Inside a timer, a small wheel has to carry a numeral plate round a circle of 2.5 mm radius, a quarter turn for each click of a selector. Two idle cranks carry the plate as well, so the load is only friction and a few grams.

Heights are from the deck's top; angles are seen from the front, with 0 to the right.

- Deck: a bearing bore of 2.7 mm, 4.7 mm deep. Its draft of 0.5 degrees a side narrows it to 2.62 mm at the bottom.
- Driving pinion: acetal, 18 teeth, module 0.5, 20 degrees, its axis 9.0 mm away at 270 degrees, teeth from 0.15 to 1.6 high. At the first click one of its teeth points at our axis.
- Numeral plate: 0.8 mm thick, underside at 1.8, with a 1.9 mm hole. At the first click this hole stands at 45 degrees.
- Cover: 2.8 high.

A mark on the deck at 225 degrees shows the assembler the first click; the wheel must be hard to fit wrongly. We build 200,000 a year.

One click must give one quarter turn, so the wheel has 18 teeth like its pinion, with 0.1 mm of backlash. It is moulded in PA6, which runs quietly on acetal, and gear, axle and crank pin come out in one piece.

The crank pin is 1.8 mm in diameter and 0.8 mm high, as thick as the plate. At 2.5 mm from the axis its outer edge reaches 3.4 mm, inside the tooth roots at 3.9 mm.

The 2.6 mm axle uses the full 4.7 mm of bearing and has the same draft as the bore. With 0.1 mm of play it tilts by about 0.1 / 4.7, or 1.2 degrees, which keeps the plate level. A 4.4 mm collar, 0.15 mm high, carries the wheel on the deck so that the teeth do not rub. A 1.2 mm hole cores the thick centre.

A tooth space faces the pinion at the first click. A shallow dot opposite the crank pin is turned toward the deck's mark at assembly.

The model, in FreeCAD:

```python
"""Crank wheel. Its axis is the z axis, and z = 0 lies 2.2 mm below the deck's top."""

import FreeCAD as App
import Part
from FreeCAD import Vector
from math import acos, cos, degrees, pi, radians, sin, tan

DRAFT = 0.5
DECK_TOP = 2.2
RANGE_NOSE = 90
MODULE, PRESSURE_ANGLE, BACKLASH = 0.5, 20, 0.1
PINION_TEETH = 18
CRANK_WAY = 90
GEAR_Z = 2.35
DISC_T = 0.8
THROW, CRANK_ANGLE, CRANK_PIN_D = 2.5, 45, 1.8
AXLE_D = 2.6
AXLE_Z = -2.5
AXLE_COLLAR_D = 4.4
AXLE_BORE = 1.2
MARK_D, MARK_DEPTH, MARK_WAY = 0.8, 0.2, 225  # timing dot: the wheel goes in with it toward the mark on the deck
GEAR_MARK_R = 3.25
NUMERAL_Z = 4


def polar(radius, angle, z=0):
    return Vector(radius * cos(radians(angle)), radius * sin(radians(angle)), z)


def meshed(angle, driver, way, teeth):
    """The angle of a wheel that lies that way from its driver, which stands at the given angle."""
    return way + 180 + (180 - (angle - way) * driver) / teeth


def gear(teeth, angle=0):
    """Involute spur gear with a tooth at that angle."""
    pitch = MODULE * teeth / 2
    base, root, tip = pitch * cos(radians(PRESSURE_ANGLE)), pitch - 1.25 * MODULE, pitch + MODULE
    involute = lambda r: tan(acos(base / r)) - acos(base / r)
    half = lambda r: degrees((pi * MODULE - BACKLASH) / (4 * pitch) + involute(pitch) - involute(r))
    step = 360 / teeth
    edges = []
    for i in range(teeth):
        way = angle + i * step
        right, left = ([polar(r, way + side * half(r)) for r in (base, pitch, tip)] for side in (-1, 1))
        right_foot, left_foot = (polar(root, way + side * half(base)) for side in (-1, 1))
        next_foot = polar(root, way + step - half(base))
        edges += [
            Part.makeLine(right_foot, right[0]),
            Part.Arc(*right).toShape(),
            Part.makeLine(right[-1], left[-1]),
            Part.Arc(*left[::-1]).toShape(),
            Part.makeLine(left[0], left_foot),
            Part.Arc(left_foot, polar(root, way + step / 2), next_foot).toShape(),
        ]
    return Part.Face(Part.Wire(edges))


def timing_dot(at):
    return Part.makeCylinder(MARK_D / 2, MARK_DEPTH, at - Vector(0, 0, MARK_DEPTH))


def on_axle(outline):
    """A wheel with a thrust collar and a long axle."""
    wheel = outline.translated(Vector(0, 0, GEAR_Z)).extrude(Vector(0, 0, NUMERAL_Z - GEAR_Z))
    collar = Part.makeCylinder(AXLE_COLLAR_D / 2, GEAR_Z - DECK_TOP, Vector(0, 0, DECK_TOP))
    length = DECK_TOP - AXLE_Z
    axle = Part.makeCone(AXLE_D / 2 - length * tan(radians(DRAFT)), AXLE_D / 2, length, Vector(0, 0, AXLE_Z))
    axle = axle.makeChamfer(0.3, [e for e in axle.Edges if e.CenterOfMass.z < AXLE_Z + 0.01])
    bore = Part.makeCylinder(AXLE_BORE / 2, NUMERAL_Z - DECK_TOP, Vector(0, 0, DECK_TOP))
    return wheel.multiFuse([collar, axle]).removeSplitter().cut(bore)


def crank(outline):
    pin = Part.makeCylinder(CRANK_PIN_D / 2, DISC_T, polar(THROW, CRANK_ANGLE, NUMERAL_Z))
    return on_axle(outline).fuse(pin).removeSplitter()


wheel = crank(gear(PINION_TEETH, meshed(RANGE_NOSE, PINION_TEETH, CRANK_WAY, PINION_TEETH)))
wheel = wheel.cut(timing_dot(polar(GEAR_MARK_R, MARK_WAY, NUMERAL_Z)))

result = wheel
Part.show(result)
```
